A spraying drone's battery, about 9 kg, is lowered between two upright guides by a gloved hand many times a day, and rests on them in flight. Each guide is fixed to the inner face of a 30 mm wide frame rail by M5 × 45 bolts from outside, 12.5 mm above and below the rail's mid-height, the datum; the battery has a track in each end, 16.6 mm wide, with its floor 18 mm from the rail's face, and the underside of its lid comes to rest 45 mm up, on ears that reach to 2 mm from that face. A latch plunger with a fine M8 × 1 thread enters from the rail's side 34 mm up, on one of the guides; grit and spray get in, and 800 guides are needed a year.

The battery's aluminium track slides on this part with grit in between, so I choose acetal, which slides dry, doesn't swell in spray and spares the anodising. It is milled from bar.

The guide is 16 mm wide and stands 17.5 mm out from the rail. That leaves 0.3 mm a side in the track and 0.5 mm at its floor. It is 100 mm tall, from 55 mm below the datum to 45 mm above, so the pack is steered well before it is home.

The top is tapered by 4 mm on each side and bevelled by 6 mm at the front, to find the track without aiming. About 9.5 × 8 mm of flat remains under each lid ear, so the pack's weight presses with only about 0.6 MPa.

The bolts reach 15 mm into threads in the acetal, three diameters, and need no nuts. Both guides get the latch's thread, so one part serves both sides.

CAD program (build123d, mm):

```python
"""Battery guide. z is measured from the floor: the rail's mid-height, the datum, is at z = 400, and the rail's inner face at y = 115."""

from math import radians, sin, tan
from build123d import *

AXIS_Z = 400  # arms and frame above the floor
TUBE_W = 30
RAIL_Y = 130
RAIL_IN = RAIL_Y - TUBE_W / 2
BOLT_RISE = 12.5  # rail bolts above and below the rail's mid-height
BATTERY_W = 205
BATTERY_Z = (221, 445)
TRACK_DEPTH = 5.5
GUIDE_W, GUIDE_IN, GUIDE_FOOT, GUIDE_LEAD_IN = 16, BATTERY_W / 2 - TRACK_DEPTH + 0.5, 345, (4, 6)  # lead-in along and across
LOCK_Z = 434
DOWN = (Align.CENTER, Align.CENTER, Align.MAX)
CUT = Mode.SUBTRACT
SIDES = (1, -1)


def facing(point, normal):
    """The place at a point whose z runs along the normal."""
    return Plane(point, z_dir=normal).location


def blend(before, corner, after, radius):
    """Start, middle and end of the arc that rounds a corner."""
    a, b = (before - corner).normalized(), (after - corner).normalized()
    half = radians(a.get_angle(b)) / 2
    run = radius / tan(half)
    return corner + a * run, corner + (a + b).normalized() * (radius / sin(half) - radius), corner + b * run


def rounded(corners):
    """A face through corners (x, y) or (x, y, radius)."""
    if sum(a[0] * b[1] - b[0] * a[1] for a, b in zip(corners, [*corners[1:], corners[0]])) < 0:
        corners = corners[::-1]
    points = [Vector(c[0], c[1]) for c in corners]
    arcs = [blend(points[k - 1], points[k], points[(k + 1) % len(points)], c[2]) if len(c) > 2 and c[2] else (points[k],) for k, c in enumerate(corners)]
    edges = []
    for last, arc in zip([arcs[-1], *arcs], arcs):
        if (arc[0] - last[-1]).length > 1e-6:
            edges.append(Edge.make_line(last[-1], arc[0]))
        if len(arc) > 1:
            edges.append(Edge.make_three_point_arc(*arc))
    return Face(Wire(edges))


def both_hands(half):
    """Completes corners that are given for +x only."""
    return [*half, *((-x, y, *r) for x, y, *r in reversed(half) if x)]


def holes(places, d, depth, lead_in=0):
    """Holes that go down -z from each place."""
    with Locations(*places):
        Cylinder(d / 2, depth, align=DOWN, mode=CUT)
        if lead_in:
            Cone(d / 2, d / 2 + lead_in, lead_in, align=DOWN, mode=CUT)


GUIDE_BOLTS = [facing((0, RAIL_IN, AXIS_Z + rise * BOLT_RISE), (0, 1, 0)) for rise in SIDES]


def guide_outline():
    """The chamfers lead the battery's track on."""
    return rounded(both_hands([(GUIDE_W / 2, GUIDE_FOOT), (GUIDE_W / 2, BATTERY_Z[1] - 2 * GUIDE_LEAD_IN[0]), (GUIDE_W / 2 - GUIDE_LEAD_IN[0], BATTERY_Z[1])]))


top, ramp = BATTERY_Z[1], GUIDE_LEAD_IN[1]
with BuildPart() as guide:
    extrude(Plane.XZ.offset(-RAIL_IN) * guide_outline(), RAIL_IN - GUIDE_IN)
    extrude(Plane.YZ * rounded([(GUIDE_IN, top - ramp), (GUIDE_IN + ramp, top), (GUIDE_IN, top)]), GUIDE_W, both=True, mode=CUT)
    holes(GUIDE_BOLTS, 5, RAIL_IN - GUIDE_IN)
    holes([facing((0, RAIL_IN, LOCK_Z), (0, 1, 0))], 8, RAIL_IN - GUIDE_IN)

result = guide.part
```
